- Job: keeps a spur pinion from sliding off the shaft of the motor that turns a robot's base.
- Datum: the pinion's free end face, on the shaft's axis.
- The pinion has a 22 mm bore with a keyway that reaches 13.8 mm from the axis. Its tooth roots lie on a 37 mm circle. Its other end rests on a shoulder of the shaft.
- The shaft ends 1 mm inside the datum face, with an M6 thread in its centre. An M6 cap screw with a 10 mm head goes in there.
- The motor is fitted after the mating gear, so this end of the pinion is pushed past that gear's teeth, and nothing may reach beyond the pinion's roots.
- Spur teeth give no thrust. The load is the screw's pull, with starts and reversals.
- It runs in grease. 300 a year.

Since the shaft stops 1 mm short of the pinion's face, a flat disc under the screw presses on the pinion alone and clamps it against the shoulder.

The diameter has two limits. It must cover the keyway, 13.8 mm from the axis, so that the key can't creep out, and it must stay inside the 18.5 mm root radius. At 30 mm across it overlaps the keyway by about 1 mm and stays 3.5 mm inside the roots.

It bridges the 22 mm bore under a 10 mm screw head, so it is 3 mm thick, where a common M6 washer would be thinner and too small. In DC01 that would still be too weak. The disc dishes at a pull of 2π × 3²/4 × (15 − 3.3) / (11 − 5) = 27.6 mm² times its yield strength: 3.9 to 7.7 kN at DC01's 140 to 280 N/mm², where an M6 screw of class 8.8, tightened to its usual 10 N m, pulls about 9 kN. So the sheet is S700MC, which at its 700 N/mm² holds about 19 kN at the same size. The hole is 6.6 mm, the usual clearance.

It is laser-cut from S700MC sheet, and tumbled to remove burrs that would tilt it or come loose in the grease.

The part in build123d (millimetres):

```python
"""Pinion washer."""

import math
from build123d import *

CLEARANCE = {3: 3.4, 4: 4.5, 5: 5.5, 6: 6.6, 8: 9, 10: 11, 12: 13.5, 16: 18}
CENTRE = [(0, 0)]
COVER_T = 3  # S700MC sheet; in DC01 the screw's pull would dish it


def disc(plane, d, spots=CENTRE):
    with BuildSketch(plane) as sketch:
        with Locations(*spots):
            Circle(d / 2)
    return sketch.sketch


def raise_up(sketch, plane, amount, taper=0, mode=Mode.ADD):
    """Extrudes a sketch that lies on the plane along the plane's z, with draft."""
    faces = [f if f.normal_at().dot(plane.z_dir) * amount > 0 else -f for f in sketch.faces()]
    return [extrude(f, abs(amount), taper=taper, mode=mode) for f in faces][0] if taper else extrude(Sketch(faces), abs(amount), dir=plane.z_dir * math.copysign(1, amount), mode=mode)


def rod(d, z0, z1, plane=Plane.XY, mode=Mode.ADD, spots=CENTRE):
    return raise_up(disc(plane.offset(z0), d, spots), plane, z1 - z0, mode=mode)


def plate(shape, thickness, *hole_sets):
    """A flat piece from its outline; each hole set is (diameter, spots)."""
    with BuildPart() as part:
        raise_up(shape, Plane.XY, thickness)
        for d, spots in hole_sets:
            rod(d, 0, thickness, mode=Mode.SUBTRACT, spots=spots)
    return part.part


result = plate(disc(Plane.XY, 30), COVER_T, (CLEARANCE[6], CENTRE))
```
